The fan duct of a fire robot tilts through 45° on two hollow axles that also carry its water at 16 bar, and this part is the bearing and the sealing surface at each of them. Measured inward from the fixed post's inner face, the duct's stainless collar (100 mm bore, 150 mm outside) starts at 4 mm and is 42 mm long; the 89.84 mm axle ends at 34 mm and has an O-ring of 4 mm section in a groove from 19.2 to 24.6 mm, 83.4 mm across. The radial load is up to 10 kN at 6° per second, the duct must not rub on the posts, the axle goes in last from outside, and 50 are needed a year.

Slow tilting in water under load suits phosphor bronze on a stainless axle: it does not rust and needs little grease. I turn it from bar or tube.

The outside is 100.09 mm, a press fit in the collar. The bore is 90.08 mm as turned, leaving a 5 mm wall. It reaches 32 mm into the collar, well past the O-ring, so the ring always seals on bronze. Less groove and chamfers, about 22 mm of axle bears: 10,000 / (90 × 22) = 5 MPa.

A 124 mm flange, 2.5 mm thick, lies on the inner part of the collar's face. It leaves 1.5 mm to the post, and if the duct drifts sideways, bronze touches first.

The O-ring stands about 91.4 mm across in its groove and has to enter blind. The mouth therefore opens to 92.3 mm with a 20° lead-in, which squeezes the ring gently instead of cutting it.

The model, in CadQuery:

```python
"""Pivot bush. z = 0 is the collar's face next to the post, 4 mm from the post's inner face; +z points to the post."""

import cadquery as cq

BUSH_D = 100
STUB_D = 90
BUSH_L = 32
BUSH_FLANGE = 2.5


def make_pivot_bush():  # a 20 degree lead-in takes the O-ring
    r, bore = BUSH_D / 2 + 0.045, STUB_D / 2 + 0.04
    return (
        cq.Workplane("XZ")
        .polyline([
            (bore, -BUSH_L),
            (r - 0.6, -BUSH_L),
            (r, 1 - BUSH_L),
            (r, 0),
            (62, 0),
            (62, BUSH_FLANGE),
            (bore + 1.1, BUSH_FLANGE),
            (bore, BUSH_FLANGE - 3),
        ])
        .close()
        .revolve(360, (0, 0, 0), (0, 1, 0))
    )


result = make_pivot_bush()
```
